A centrifuge rotor drops over a spindle head and must lock itself there; two opposed pawls in the head do this, 4,000 a year. Each turns on a 4 mm upright pin, 9.5 mm from the spindle axis, in a slot 10 mm high. The head is 29.9 mm across. The rotor's sleeve, bored to 30 mm, ends just below the pawl, and its top rises outward at 7 degrees. The pawl must reach at least 2 mm over that top, yet fold wholly inside the head when the sleeve comes down or when an 8 mm plunger with a conical tip is pushed in along the axis. A spring of 3.2 mm diameter pushes it outward, 10.2 mm to one side of the pin. The loaded rotor weighs 120 N and spins at 4,700 rpm; the pawls may never let go at speed.

The pawl is a two-armed lever. Its heavy arm lies to one side of the pin, so spinning throws it outward and tightens the lock. Swung out, its tip stands 17.8 mm from the axis, 2.8 mm over the sleeve's bore.

Folding takes 20 degrees. The back is an arc of 14.5 mm radius that then lies concentric with the head, 0.45 mm inside its surface. The other arm is a tooth that passes beside the axis, 0.7 mm off it. The plunger's 4 mm radius pushes it 3.3 mm aside, which on a 9.5 mm lever gives those 20 degrees.

It is 9.8 mm thick, for 0.2 mm of play in the slot, and the 4.1 mm hole turns freely on the pin. A seat 3.5 mm across and 1.2 mm deep holds the spring's end.

Sleeve and plunger both rub on it, so it is 420 stainless: milled, hardened, then ground. The inside corner has a 1.7 mm radius for the cutter.

CAD program (build123d, mm):

```python
"""Pawl."""

from math import cos, radians, sin, tan
from build123d import *

X = Vector(1, 0, 0)
Z = Vector(0, 0, 1)
CUT, KEEP = Mode.SUBTRACT, Mode.INTERSECT


def polar(r, angle, *z):
    return (r * cos(radians(angle)), r * sin(radians(angle)), *z)


HEAD_R = 15
SLOT_H = 10
PIN_R = 9.5
PAWL_TURN = 20
PAWL_FACE = 4.6
SPRING_Y = -10.2
SPRING_SEAT = 1.2


def at(point, way=Z):
    return Location(Plane(point, z_dir=way))


def rods(d, length, starts, way=Z, mode=Mode.ADD):
    with Locations(*[at(p, way) for p in starts]):
        Cylinder(d / 2, length, align=(Align.CENTER, Align.CENTER, Align.MIN), mode=mode)


def holes(d, depth, starts, way=Z):
    rods(d, depth, starts, way, CUT)


def outline(*corners):
    """A face through corners (x, y) or (x, y, radius)."""
    points, spans = [Vector(c[:2]) for c in corners], []
    for i, (p, c) in enumerate(zip(points, corners)):
        a, b = ((points[k % len(points)] - p).normalized() for k in (i - 1, i + 1))
        r, half = sum(c[2:]), radians(a.get_angle(b)) / 2
        spans.append((p + a * r / tan(half), p + (a + b).normalized() * r * (1 / sin(half) - 1), p + b * r / tan(half)) if r else (p,))
    edges = [Edge.make_three_point_arc(*s) for s in spans if len(s) == 3]
    edges += [Edge.make_line(s[-1], t[0]) for s, t in zip(spans, spans[1:] + spans[:1])]
    face = Face(Wire(edges))
    return face if face.normal_at().Z > 0 else -face


def prism(face, plane, start, end, mode=Mode.ADD, taper=0):
    """Extrudes a face between two levels over a plane. On SIDE the face is in (x, z) and the levels are y."""
    way = -plane.z_dir if plane is SIDE else plane.z_dir
    faces = (Pos(way * start) * (plane * face)).faces()
    way *= 1 if end > start else -1
    extrude([f if f.normal_at().dot(way) > 0 else -f for f in faces], abs(end - start), way, taper=taper, mode=mode)


SIDE = Plane.XZ
PLAN = Plane.XY


def pawl_outline():
    """Swung out, about its pin. Folded in, its back lies inside the head's cylinder; with the rotor off, the two teeth stop each other."""
    with BuildSketch() as sketch:
        with Locations(polar(-PIN_R, PAWL_TURN)):
            Circle(HEAD_R - 0.5)
        add(outline((PAWL_FACE - PIN_R, -20), (8, -20), (8, 1), (2.5, 5, 2), (-3, 5.5, 3), (-11, 2.6, 1), (-11, 0.7), (PAWL_FACE - PIN_R, 0.7, 1.7)), mode=KEEP)
    return sketch.sketch


PAWL_T = SLOT_H - 0.2

with BuildPart() as pawl:
    prism(pawl_outline(), PLAN, 0, PAWL_T)
    holes(4.1, PAWL_T, [(0, 0)])
    holes(3.5, SPRING_SEAT, [(PAWL_FACE - PIN_R, SPRING_Y, PAWL_T / 2)], X)

result = pawl.part
```
